A control cabinet's side panel has a window that must be closed by a removable part, which also carries the cooling fan. From the window's lower rear corner, forward and up in mm, the window's corners are (0, 0), (254, 0), (254, 236), (128, 410) and (0, 410). The panel holds M4 nuts at (-12, -12), (268, -12), (268, 243), (128, 424) and (-12, 424), and a rubber bumper begins 30 mm below the window. The fan has a 120 mm square frame with holes on a 105 mm square. It sits inside, with its filter behind it and a finger guard outside, about 0.25 kg together. It should blow in high up, as the air leaves low on the far side. Sixty a year.

The load is next to nothing, so a flat sheet will do: 1.9 mm aluminium 5052, laser cut and powder coated, with no bend. The outline follows the window and laps it by 21 to 29 mm, which covers the five nuts and stays above the bumper.

The fan belongs high, but its square frame has to pass through the window with the plate, and the window's upper front corner is cut off by a slope. With its centre at (73, 333), the frame keeps 13 mm from the rear edge and 17 mm from the top, and its upper front corner just clears the slope.

The air opening is 115 mm, which leaves the fan's full bore free. The four fan holes and the five edge holes are all 4.5 mm for M4 screws. Fan, guard and filter share the same four screws, so the plate comes off with everything on it.

The model, in build123d:

```python
"""Fan plate. Origin at the fan's centre, on the face that lies on the panel; x forward, y up, z outward.

FAN_X, FAN_Z and the two lists of points count from another datum, where the window's lower rear corner is (562, 142).
"""

from build123d import *

SKIN = 1.9
FAN_X = 635
FAN_Z = 475
FAN_PITCH = 105
FAN_BORE = 115
FAN_PLATE = [(540, 114), (840, 114), (840, 395), (697, 578), (540, 578)]
FAN_PLATE_SCREWS = [(550, 130), (830, 130), (830, 385), (690, 566), (550, 566)]
M4_HOLE = 4.5


def grid(width, height):
    return [(x * width / 2, y * height / 2) for x in (-1, 1) for y in (-1, 1)]


def rounded(points, r):
    with BuildSketch() as outline:
        Polygon(*points, align=None)
        fillet(outline.vertices(), r)
    return outline.sketch


FAN_SCREWS = grid(FAN_PITCH, FAN_PITCH)

with BuildPart() as plate:
    with BuildSketch():
        add(rounded(FAN_PLATE, 3).moved(Pos(-FAN_X, -FAN_Z)))
        Circle(FAN_BORE / 2, mode=Mode.SUBTRACT)
        with Locations(*FAN_SCREWS, *[(x - FAN_X, z - FAN_Z) for x, z in FAN_PLATE_SCREWS]):  # 120 mm fan, holes 105 apart
            Circle(M4_HOLE / 2, mode=Mode.SUBTRACT)
    extrude(amount=SKIN)

result = plate.part
```
